When a 600 mm tall soccer robot falls on its face, this guard must reach the grass before the chest does, and one guard may take the whole 370 N, straight backward. Measured from midway between the hips, x forward and z up, it is held above by a 2 mm deck with its underside at z = 207, its front edge at x = 28 and M3 clearance holes at x = 8 and 20. Below, a bracket face at x = 22 has an M4 clearance hole at z = 67. The chest's front is at x = 50, and the guard must stand at least 30 mm ahead of it but stay behind x = 110. It passes the chest cover in a slot 10 mm wide. Two per robot make ten a year.

The two fixings lie one above the other and the blow comes from the front, so a half circle joins them with no corner to dig into the turf. I bend it from 8 mm rod of 5052-H32, which takes the bend cold and leaves 1 mm each side in the slot.

Rod against the deck and an end centred on the lower hole set the centreline radius: (207 − 4 − 67) / 2 = 68 mm. The front then stands at x = 97, 47 mm ahead of the chest.

The upper leg runs back under the deck and has two tapped M3 holes, so the screws go in from above. The lower end butts against the bracket, which takes the push directly; an M4 thread, 8 mm deep, only holds it there.

Treated as an arch clamped at its ends, the drilled leg sees about 0.11 × 370 × 68 = 2.8 N m. On some 22 mm³ that is about 126 MPa, against a yield near 190.

The part in FreeCAD (millimetres):

```python
"""Chest hoop. A fall guard in the XZ plane, about its centre."""

import FreeCAD as App
import Part
from FreeCAD import Vector

HOOP_D = 8
HOOP_R = 68
HOOP_X = 25
HOOP_TOP_END = 3
HOOP_SCREWS = (8, 20)
HOOP_TAP = 8
HOOP_LOW_END = 22

top, low = HOOP_TOP_END - HOOP_X, HOOP_LOW_END - HOOP_X
X, Y, Z = Vector(1, 0, 0), Vector(0, 1, 0), Vector(0, 0, 1)

section = Part.Face(Part.Wire(Part.makeCircle(HOOP_D / 2, Vector(0, 0, HOOP_R), X)))
bend = section.revolve(Vector(0, 0, 0), Y, 180)
top_leg = Part.makeCylinder(HOOP_D / 2, -top, Vector(top, 0, HOOP_R), X)
low_leg = Part.makeCylinder(HOOP_D / 2, -low, Vector(low, 0, -HOOP_R), X)
piece = bend.multiFuse([top_leg, low_leg]).removeSplitter()

for x in HOOP_SCREWS:
    piece = piece.cut(
        Part.makeCylinder(3 / 2, 2 * HOOP_D, Vector(x - HOOP_X, 0, HOOP_R - HOOP_D), Z)
    )
piece = piece.cut(Part.makeCylinder(4 / 2, HOOP_TAP, Vector(low, 0, -HOOP_R), X))

result = piece
Part.show(result)
```
